Four bands, 240 mm apart, hold each limb of a transformer core together and press two steel tie plates against it. The low-voltage coil is then lowered over them.

- Datum: the limb's vertical axis; x across the limb, y through its stack.
- The limb's sheets have corners at (±90, ±64), (±85, ±80), (±80, ±90), (±70, ±105), (±60, ±115), (±50, ±122) and (±35, ±130) mm.
- On both y faces lie an insulating strip with corners at (±45, ±132) and a tie plate with corners at (±30, ±140).
- The coil's bore has sides at x = ±103, a half-round front of radius 103 about y = −45, and a rear of radius 103 about y = 70, cut off by a flat at y = 147. The band must stay inside it.
- Wedges are later driven between bands and bore.
- The limb induces 13.6 V in any closed turn round it.
- The core runs warm for decades, and nobody can retighten a band under the coil.
- Three limbs a unit, 300 units a year: 3600 bands.

A metal hoop would be a shorted turn at 13.6 V, so the band is glass tape, wound tight round the limb and cured in place. Once cured it needs no buckle and no retightening.

The tape runs straight from corner to corner. It bears on the four widest steps of the limb, on the insulating strips and on the tie plates' edges, and it passes clear of the steps 120 and 100 wide. One wrap therefore holds sheets and plates together.

Thickness is limited at the front, where the bore is round. A tie plate's corner lies √(30² + 95²) = 99.6 mm from the bore's centre, which leaves 3.4 mm. A band 1 mm thick keeps 2.4 mm of that for lowering the coil. At the sides it leaves 103 − 91 = 12 mm for the wedges.

The band is 25 mm wide.

The part in CadQuery (millimetres):

```python
"""Limb band."""

import cadquery as cq

CORE_STEPS = ((180, 128), (170, 160), (160, 180), (140, 210), (120, 230), (100, 244), (70, 260))
CORE_Y = CORE_STEPS[-1][1] / 2
BAND_W, BAND_T = 25, 1
TIE_W = 60
TIE_T = 8
TIE_STRIP_W, TIE_STRIP_T = 90, 2
BEAM_IN = CORE_Y + TIE_STRIP_T + TIE_T
LIMB_CORNERS = [*[(w / 2, d / 2) for w, d in CORE_STEPS[:4]], (TIE_STRIP_W / 2, CORE_Y + TIE_STRIP_T), (TIE_W / 2, BEAM_IN)]
corners = LIMB_CORNERS

half = [*corners, *[(-x, y) for x, y in corners[::-1]]]
points = [*half, *[(-x, -y) for x, y in half]]

limb = cq.Workplane("XY").polyline(points).close().extrude(BAND_W / 2, both=True)
tape = (
    cq.Workplane("XY")
    .polyline(points)
    .close()
    .offset2D(BAND_T, "arc")
    .extrude(BAND_W / 2, both=True)
    .cut(limb)
)

result = tape
```
